- Last long link of a welding robot. Holds the tilting wrist and its two motors; a 28 mm torch cable runs along its middle. Datum: centre of the wrist's tilt axis; x forward, y left, z up.
- Rear neighbour: face at x −560, eight M6 on 70, two 8 mm dowels at y ±50, cable bore 54.
- Left of the wrist: reducer, body 63, flange 79 against y 62, eight M4 on 71.
- Right: bearing 58 × 7 at y −63 to −70.
- The wrist, up to 61 each side of centre, but at most 52 on the left within 44 of the tilt axis, tilts 105° up and 130° down between them.
- Motors 40 square, 98 long, lie across the arm at x −332 and −400, z 45, on sliding plates; belts run at y 81, −70.5 and −82.5. A belt idler sits right, at x −244.5, z 32. The motors' leads come through the neck beside the torch cable and are potted where they enter the motor bay; their plug block sits left, on two M4 20 apart, at x −385, z −8.
- 65 N m static at the rear face from wrist and payload; every kilogram here loads the shoulder.
- IP65 for motors and belts; 200 a year.

Static stress is tiny: 65 N m on a neck of about 136 × 118 mm with 8 mm walls gives 0.5 MPa, and the link's own weight adds about half as much. Mass decides instead, so the link is A356, sand cast on one core that forms the cable channel, motor bay, belt bays and fork.

The channel is 92 mm wide and open below, so the cable can be reached and seen. The motor bay lies above it behind a 6 mm web, which lets both motors lie across the arm without crossing the cable. At its rear end, over the cable's 44 mm bore, the web thins to 3 mm. Their milled pads have 9 mm of wall for the M4 threads.

The fork gap is 126 mm, at least 2 mm clear of the wrist on each side; round the left bore a boss stands 9 mm into it and gives the reducer's M4 screws 8 mm of thread. The left bore is 63 mm and the right 58 mm, so one boring bar reaches both from the left and they come out in line.

Each belt bay has a flat rim 9 mm wide, for a gasket and M4 cover screws; the recess for the reducer's flange narrows the left one to 6.4 mm below the tilt axis. The leads' opening from the neck into the motor bay, 38 × 35 mm, must be potted, for the neck is open to the channel round the torch cable. The M4 holes for the reducer and the plug block break through to the open, so their screws need thread sealant. Four holes through the channel walls hold the casting for milling and are tapped and plugged afterwards.

The model, in CadQuery:

```python
"""Forearm."""

import math
import cadquery as cq

PITCH = {4: 0.7, 6: 1, 8: 1.25}
CORE_HOLE = {4: 3.3, 6: 5, 8: 6.8}
SLIP_FIT = 0.01  # on the seat of a bearing's ring that must be free to slide
LEAD_IN = (0.4, 0.4)


def depth(m, length, grip):
    """The depth of a blind thread; grip: from under the screw's head to the thread."""
    return math.ceil(length - grip + 1.5 * PITCH[m])


def tapped(work, m, deep, blind=False):
    """Threads from the points of a workplane; a blind one ends in its core hole."""
    holes = work.circle(m / 2).extrude(deep)
    if blind:
        core = deep + math.copysign(3 * PITCH[m], deep)
        holes = holes.union(work.circle(CORE_HOLE[m] / 2).extrude(core))
    return holes


def tangents(circles, grow=0):
    """The straight runs of the outline round circles, each from start to end."""
    runs = []
    for (ax, ay, ra), (bx, by, rb) in zip(circles, circles[1:] + circles[:1]):
        heading = math.atan2(by - ay, bx - ax) + math.asin((ra - rb) / math.hypot(bx - ax, by - ay))
        out = cq.Vector(math.sin(heading), -math.cos(heading))
        runs.append((cq.Vector(ax, ay) + out * (ra + grow), cq.Vector(bx, by) + out * (rb + grow)))
    return runs


def hull(work, circles, grow=0):
    """The outline round circles (x, y, r), counter-clockwise; a negative r is a hollow."""
    runs = tangents(circles, grow)
    work = work.moveTo(runs[0][0].x, runs[0][0].y)
    for (_, end), (after, _) in zip(runs, runs[1:] + runs[:1]):
        work = work.lineTo(end.x, end.y)
        if (after - end).Length > 1e-6:
            work = work.tangentArcPoint((after.x, after.y), relative=False)
    return work.close()


def corners(xs, ys, r):
    (x0, x1), (y0, y1) = xs, ys
    return [(x0 + r, y0 + r, r), (x1 - r, y0 + r, r), (x1 - r, y1 - r, r), (x0 + r, y1 - r, r)]


def flow(rows, wall=0, draft=0):
    """A smooth body along X through rows (x, y0, y1, z0, z1, corner radius), less a wall. With draft, its z faces lean in from the middle of y."""
    wires = []
    for x, y0, y1, z0, z1, r in rows:
        lean, y = (y1 - y0) / 2 * math.tan(math.radians(draft)), (y0 + y1) / 2
        round_ = corners((y0, y1), (z0 + lean, z1 - lean), r)
        if draft:
            round_ = [round_[0], (y, z0 + r, r), *round_[1:3], (y, z1 - r, r), round_[3]]
        wires.append(hull(cq.Workplane("YZ", origin=(x, 0, 0)), round_, -wall).val())
    return cq.Workplane(obj=cq.Solid.makeLoft(wires))


def seat(d, mouth, floor, lead=LEAD_IN):
    """The room of a bore along Y with a lead-in at its mouth."""
    way = 1 if floor > mouth else -1
    return (
        cq.Workplane("XY")
        .polyline([(0, mouth), (d / 2 + lead[0], mouth), (d / 2, mouth + lead[1] * way), (d / 2, floor), (0, floor)])
        .close()
        .revolve(360, (0, 0, 0), (0, 1, 0))
    )


def on_rim(circles, inset, near):
    """The places, so far inside an outline, that lie nearest to those points."""
    runs, places = tangents(circles, -inset), []
    for x, y in near:
        point, spots = cq.Vector(x, y), []
        for (start, end), (after, _), (cx, cy, r) in zip(runs, runs[1:] + runs[:1], circles[1:] + circles[:1]):
            way, centre = end - start, cq.Vector(cx, cy)
            spots.append(start + way * min(max((point - start).dot(way) / way.dot(way), 0), 1))
            spot = centre + (point - centre).normalized() * abs(r - inset)
            if (spot - end).dot(end + after - centre * 2) > 0:  # on the arc between two runs
                spots.append(spot)
        nearest = min(spots, key=lambda s: (s - point).Length)
        places.append((round(nearest.x, 1), round(nearest.y, 1)))
    return places


FOREARM_LONG = 1000
BARREL_X = (90, 245)
EXTENSION_X = (BARREL_X[1] + 1 - FOREARM_LONG, -560)
FORE_NECK_ROWS = [(-560, -68, 68, -55, 63, 24), (-520, -68, 68, -55, 64, 23), (-480, -69, 69, -55, 69, 20), (-440, -71, 71, -54, 74, 16)]
DOWEL, DOWELS, CABLE_BORE = (8, 16), [(-50, 0), (50, 0)], 54
FORE_SIDE = [(-436, -42, 14), (-390, 24, 80), (-215, -222, -200), (-95, -128, -100), (-5, -6, 40), (28, -24, 20), (26, 28, 22), (-200, -324, 400), (-430, 58, 20)]
FORE_OUTLINE = {-1: FORE_SIDE, 1: [*FORE_SIDE[:5], (7, -7, 40), (7, 9, 40), *FORE_SIDE[7:]]}  # the left tine has a round nose
FORE_HALF = 76
FORE_RIM = 9
CHANNEL_HALF, CHANNEL_TOP, FORK_HALF, BAY_PAD_Y, BAY_FRONT_Y = 46, 10, 63, 55, 70
MOTOR_BAY, HATCH = corners((-434, -222), (16, 68), 5), corners((-432, -374), (24, 62), 5)  # the hatch opens the bay to the left cover
FOREARM_PLUGS = (-385, BAY_PAD_Y - 2, -8)
PLUG_BLOCK_BOLTS = [(-10, 0), (10, 0)]
WALL_PLUGS = [(-412, -34), (-180, 2)]
COVER_HOLES = [(-370, 80), (-235, 80), (-93, 70), (42, 45), (43, -39), (-93, -30), (-235, -25), (-370, -55), (-450, 15)]  # each at the nearest place on the rim
J5_MOTOR, J6_MOTOR = (-332, BAY_PAD_Y, 45), (-400, -BAY_PAD_Y, 45)
IDLER = (-244.5, -BAY_PAD_Y, 32)  # the intermediate bearing seat
PLATE_THICK, SLIDE = 4, 2
PLATE_BOLTS = [(-29, 0), (29, -13), (29, 13)]
IDLER_BOLTS = [(39, 0), (-39, -6), (-39, 6)]
SEAT_BOSS_D = 27
J5_CASE = (79, 62, 69)
J5_BORE = 63
TINE_SEAT = 58 + SLIP_FIT
ZERO_HOLE = (3, 3)
BAY_PADS = {1: corners((-372, -292), (24, 66), 6), -1: corners((-438, -196), (15, 66), 8)}  # machined seats of the motor plates


def side_view(y):
    """A view from the robot's right: x forward, y up, z out to the right."""
    return cq.Workplane("XZ", origin=(0, y, 0))


def forearm_body():
    levels = [(FORE_OUTLINE[1], FORE_HALF, 0), (FORE_OUTLINE[1], FORK_HALF - 2, 0.3), (FORE_SIDE, 0, 1.4), (FORE_SIDE, -FORE_HALF, 0)]
    wires = [hull(side_view(y), outline, grow).val() for outline, y, grow in levels]
    return cq.Workplane(obj=cq.Solid.makeLoft(wires, True)).union(flow(FORE_NECK_ROWS, draft=1.2))


def forearm_room():
    """The core: the cable's channel with the fork's gap, the neck's inside, the motor bay and the two belt bays."""
    c, f = CHANNEL_HALF, FORK_HALF
    low = cq.Workplane("XY", origin=(0, 0, -100))
    gap = [(-165, 0, c - 0.5), (-150, -c - 20, -20), (-112, 20 - f, 20), (90, -f, 0), (90, f, 0), (-112, f - 20, 20), (-150, c + 20, -20)]
    room = (
        hull(low, gap).extrude(210)
        .cut(side_view(70).circle(44).circle(27).extrude(16))
        .union(side_view(80).circle(27).extrude(40))
    )
    channel = hull(cq.Workplane("XY", origin=(0, 0, -100)), corners((-440, -160), (-c, c), 22)).extrude(100 + CHANNEL_TOP)
    neck = flow(FORE_NECK_ROWS, 8).intersect(cq.Workplane("XY", origin=(-495, 0, 0)).box(90, 180, 180))
    room = (
        room.union(channel)
        .union(neck)
        .union(cq.Workplane("YZ", origin=(-600, 0, 0)).circle(CABLE_BORE / 2).extrude(70))
        .union(cq.Workplane("YZ", origin=(-460, 0, -9)).circle(22).extrude(35))
        .union(hull(cq.Workplane("YZ", origin=(-460, 0, 0)), corners((6, 44), (21, 56), 10)).extrude(40))
        .union(hull(side_view(c), MOTOR_BAY).extrude(2 * c))
        .union(hull(side_view(60), HATCH).extrude(20))
    )
    for side in (1, -1):
        floor = (  # it rises with the fork
            cq.Workplane("XY", origin=(0, 0, -90))
            .polyline([(-165, side * (BAY_PAD_Y - 3)), (60, side * (BAY_PAD_Y - 3)), (60, side * BAY_FRONT_Y), (-118, side * BAY_FRONT_Y)])
            .close()
            .extrude(180)
        )
        pad = hull(side_view(side * 50), BAY_PADS[side]).extrude(side * (50 - BAY_PAD_Y))
        bay = hull(side_view(side * (BAY_PAD_Y - 2)), FORE_OUTLINE[side], -FORE_RIM).extrude(side * (BAY_PAD_Y - 2 - 110))
        room = room.union(bay.cut(floor).cut(pad))
    for side, motor in ((1, J5_MOTOR), (-1, J6_MOTOR)):
        window = cq.Workplane("XZ", origin=motor).workplane(offset=side * 12)
        room = room.union(hull(window, corners((-23, 23), (-21.5, 21.5), 2)).extrude(-side * 20))
    boss = SEAT_BOSS_D + 2
    return room.union(cq.Workplane("XZ", origin=IDLER).workplane(offset=-12).slot2D(boss + 2 * SLIDE, boss).extrude(20))


forearm = forearm_body().cut(forearm_room())

# the bearing seats of the two tines
forearm = (
    forearm.cut(side_view(80).circle((J5_CASE[0] + 1) / 2).extrude(80 - J5_CASE[1]))
    .cut(seat(J5_BORE, J5_CASE[1], 50))
    .cut(tapped(side_view(J5_CASE[1]).polarArray(71 / 2, 22.5, 360, 8), 4, 8))
    .cut(seat(TINE_SEAT, -BAY_FRONT_Y, -60))
)

# a blind hole which ends in the drill's point
d, deep = ZERO_HOLE
forearm = forearm.cut(
    cq.Workplane("XZ", origin=(0, -67, 53.5))
    .polyline([(0, 2), (d / 2, 2), (d / 2, -deep), (0, -deep - 0.3 * d)])
    .close()
    .revolve(360, (0, 0, 0), (0, 1, 0))
)

# motor plates, idler and plugs
wall = BAY_PAD_Y - CHANNEL_HALF
forearm = (
    forearm.cut(tapped(cq.Workplane("XZ", origin=J5_MOTOR).pushPoints(PLATE_BOLTS), 4, wall))
    .cut(tapped(cq.Workplane("XZ", origin=J6_MOTOR).pushPoints(PLATE_BOLTS), 4, -wall))
    .cut(tapped(cq.Workplane("XZ", origin=IDLER).pushPoints(IDLER_BOLTS), 4, -depth(4, 12, PLATE_THICK), blind=True))
    .cut(tapped(cq.Workplane("XZ", origin=FOREARM_PLUGS).pushPoints(PLUG_BLOCK_BOLTS), 4, wall - 2))
)

# wall plugs and covers
for side in (1, -1):
    rim = on_rim(FORE_OUTLINE[side], 4.5, COVER_HOLES)
    forearm = (
        forearm.cut(tapped(side_view(side * (BAY_PAD_Y - 1)).pushPoints(WALL_PLUGS), 8, side * 12))
        .cut(tapped(side_view(side * FORE_HALF).pushPoints(rim), 4, side * depth(4, 16, 9), blind=True))
    )

# the joint with the extension
joint = (EXTENSION_X[1], 0, 0)
forearm = (
    forearm.cut(tapped(cq.Workplane("YZ", origin=joint).polarArray(70 / 2, 22.5, 360, 8), 6, depth(6, 35, 20), blind=True))
    .cut(cq.Workplane("YZ", origin=joint).pushPoints(DOWELS).circle(DOWEL[0] / 2).extrude(21))
)

result = forearm
```
